- Shields a mains power board from drips and from a low-voltage board above it, in a bench instrument.
- Datum: board centre, x right, y rear, mm. Board 126 x 33.
- Four spacers, 6 across, stand at (±58.5, ±12). Screws of 2.9 mm pass down through cover, spacers and board.
- A partition behind the board ends level with the spacers' tops, from y 21.4 to 22.6. The cover should close the room there.
- Low-voltage plugs at x -58 and -50.5, within 5 of the centreline; a 4 mm sheathed lead leaves them upward.
- Mains leads come in from the right, underneath.
- Room: housing posts 10 across at (±45, -25); side walls at x ±72.
- Only its own weight to carry. 5,000 a year.

Nothing loads this part, but it lies over mains, so it must insulate and not feed a flame. A flat blank of 1 mm PC V0 does that. Die cutting suits a plain outline with a few holes.

It measures 133 x 43.7 mm. At the rear it reaches y 24.5, past the partition, so the two close the board's room there. At the front it stops at y -19.2, just short of the posts. On the right it runs 6 mm past the board, over the incoming mains leads.

The low-voltage lead has to rise through it. A notch 14.4 mm wide, from the left edge to x -40, clears both plugs, and being open at the side it lets the cover go on with the lead already plugged. It leaves about 3 mm of sheet beside the screw holes. Those are 3.3 mm across and use the board's own screws. Corners have a 3 mm radius, which is kind to the die and prevents tears.

The model, in build123d:

```python
"""Board cover."""

from build123d import *

CLEAR = 3.3
SHEET_R = 3
POWER_W = 126
POWER_SCREWS = [(x, y) for x in (-58.5, 58.5) for y in (-12, 12)]
COVER_BOX = (-64, -19.2, 69, 24.5)
COVER_NOTCH = (-40, 7.2)
COVER_T = 1

x0, y0, x1, y1 = COVER_BOX
with BuildPart() as cover:
    with BuildSketch() as flat:
        with Locations(((x0 + x1) / 2, (y0 + y1) / 2)):
            Rectangle(x1 - x0, y1 - y0)
        with Locations((COVER_NOTCH[0], 0)):
            Rectangle(POWER_W, 2 * COVER_NOTCH[1], align=(Align.MAX, Align.CENTER), mode=Mode.SUBTRACT)
        fillet(flat.vertices(), SHEET_R)
        with Locations(*POWER_SCREWS):
            Circle(CLEAR / 2, mode=Mode.SUBTRACT)
    extrude(amount=COVER_T)

result = cover.part
```
